- Bearing surface in the root of a folding propeller blade, which swings on it when folded and pulls on it in flight.
- Bush inside it: stainless steel, 7 mm, fixed to the hub, longer than the blade's eye is thick.
- Blade round it: glass-filled nylon, injection moulded. The eye is 7 mm thick and 19.6 mm across.
- Washers slide on both faces of the eye.
- Pull: 1,500 N straight outward at 6,160 rpm. A blade folds 90 degrees each way, by hand, without load.
- Rain and dust; no lubrication in service.
- Eight per aircraft: 4,800 a year.

Glass-filled nylon running on the steel bush would wear the bore and let the blade tilt. A brass sleeve, moulded into the eye, gives a true, hard-wearing bore, and C360 turns quickly from bar at 4,800 a year.

- **Bore:** 7.1 mm, which leaves 0.1 mm of play on the bush. The pull spreads over 7 × 7 mm, or 31 MPa. That is a resting load, as the blade doesn't swing while it pulls.
- **Outside:** 9.5 mm, a wall of 1.2 mm. It leaves 5 mm of nylon out to the rim of the 19.6 mm eye.
- **Length:** 7 mm, faced flush with the eye, so the mould can close on both ends and keep nylon out of the bore.
- **Groove:** 2 mm wide and 0.3 mm deep round the middle. Nylon fills it, and the liner can't slide out along the bush.

The part in build123d (millimetres):

```python
"""Eye liner."""

from functools import cache
from build123d import *

EYE_T = 7
BUSH_D = 7
LINER_D = 9.5


def turned(profile, plane=Plane.XY):
    """A body of revolution about the plane's normal, from (radius, height) points."""
    return Solid.revolve(Face(Wire.make_polygon([(r, 0, z) for r, z in profile])), 360, Axis.Z).transform_shape(plane.reverse_transform)


def rect(x0, x1, y0, y1):
    return [(x0, y0), (x1, y0), (x1, y1), (x0, y1)]


EYE_BORE, EYE_GROOVE = BUSH_D + 0.1, (LINER_D - 0.6, 2)


@cache
def make_eye_liner():
    """Moulded into the blade's eye, which its groove keys it to.."""
    with BuildPart() as part:
        add(turned(rect(EYE_BORE / 2, LINER_D / 2, -EYE_T / 2, EYE_T / 2)))
        add(turned(rect(EYE_GROOVE[0] / 2, LINER_D, -EYE_GROOVE[1] / 2, EYE_GROOVE[1] / 2)), mode=Mode.SUBTRACT)
    return part.part


result = make_eye_liner()
```
